- Right-hand upright of a mirror frame measuring 380 by 800 mm outside.
- Datum: back face, outer edge, middle of the length; heights upward.
- Meets the top and bottom members, of equal section, in 45 degree corners.
- Holds a mirror glass 338 by 758 by 4 mm, laid in from behind and pressed by foam 1 mm thick. The glass's edge is 21 mm in.
- A 4 mm backing panel covers the back, with 3 × 16 screws 12 mm in, at heights −340, 0, 170 and 340.
- A carrying rail 65 mm tall lies behind the backing, centred at −190. Its 4 mm screws are 12 mm in, at −210 and −170, and reach 14 mm into this part.
- Load: 10 N at the top, square to the glass.
- Gripped by hand to tilt the mirror. 300 a year.

Above the carrying rail the stile is a cantilever of some 560 mm, so depth counts more than width. I make it 30 mm deep and 26 mm wide, in straight-grained teak. The load gives 5.6 N m and about 4 MPa.

The front slopes from a narrow nose at the outer edge down to the glass, so the frame looks thin and the glass is not in a pit. The outer side leans in by 8 degrees toward the back, which gives fingers a hold.

Behind, a rebate 5 mm deep takes glass and foam. It starts 19.5 mm in, leaving 1.5 mm beside the glass, and the frame covers 5 mm of the glass's edge. The screw holes leave at least 4 mm of wood under the sloping front.

A mitre glued on end grain is weak, so each end has half of a slot across the joint for a key, 4 mm wide and 12 mm deep, cut from the back. All of it is routed.

The part in CadQuery (millimetres):

```python
"""Right stile."""

import cadquery as cq

GLASS = 4
MIRROR_H = 800
RISE = 190
FRAME_W, FRAME_D, FRAME_DRAFT, FRAME_NOSE, FRAME_EDGE, SIGHT_H = 26, 30, 8, 5, 2, 2.5
CORNER_OUT, CORNER_FRONT, CORNER_SIGHT = 5, 6, 12
REBATE_AT = 19.5
SCREW_AT = 12
CUSHION = 1  # foam pads, squeezed from 1.5, press the glass into its rebate
REBATE_D = GLASS + CUSHION
KEY_L, KEY_T, KEY_H, KEY_AT = 14, 4, 12, 14
STILE_SCREWS = (-340, 0, 170, 340)
RAIL_SCREWS = (-20, 20)
BOTH = (-1, 1)


def drill(points, d, depth):
    return cq.Workplane("XY").pushPoints(points).circle(d / 2).extrude(depth)


length = MIRROR_H


def square(inset, r):
    return cq.Sketch().rect(length - 2 * inset, length - 2 * inset).vertices().fillet(r)


outer, mouth, sight = square(0, CORNER_OUT), square(FRAME_NOSE, CORNER_FRONT), square(FRAME_W, CORNER_SIGHT)
sight_z = REBATE_D + SIGHT_H

# The front of the frame, looking down into it
front = cq.Plane(origin=(0, length / 2, FRAME_D), xDir=(1, 0, 0), normal=(0, 0, -1))

member = cq.Workplane(front).placeSketch(outer).extrude(FRAME_D, taper=FRAME_DRAFT)
member = member.cut(
    cq.Workplane(front)
    .placeSketch(mouth, sight.moved(cq.Location((0, 0, FRAME_D - sight_z))))
    .loft()
)
member = member.cut(
    cq.Workplane(front)
    .workplane(offset=FRAME_D - sight_z)
    .placeSketch(sight)
    .extrude(FRAME_D)
)
member = member.faces(">Z").edges().fillet(FRAME_EDGE)

# Mitred ends
member = member.intersect(
    cq.Workplane("XY")
    .polyline([(-length / 2, 0), (length / 2, 0), (0, length / 2)])
    .close()
    .extrude(FRAME_D)
)

# Glass rebate
member = member.cut(
    cq.Workplane("XY", origin=(0, REBATE_AT, 0))
    .box(length, length / 2 - REBATE_AT, REBATE_D, centered=(True, False, False))
)

# Key slots across the mitres
for end in BOTH:
    member = member.cut(
        cq.Workplane("XY", origin=(end * (length / 2 - KEY_AT), KEY_AT, 0))
        .slot2D(KEY_L + KEY_T, KEY_T, end * 45)
        .extrude(KEY_H)
    )

# Screw holes
member = member.cut(drill([(y, SCREW_AT) for y in STILE_SCREWS], 2.1, 13))
member = member.cut(drill([(y - RISE, SCREW_AT) for y in RAIL_SCREWS], 2.8, 14.5))

result = member
```
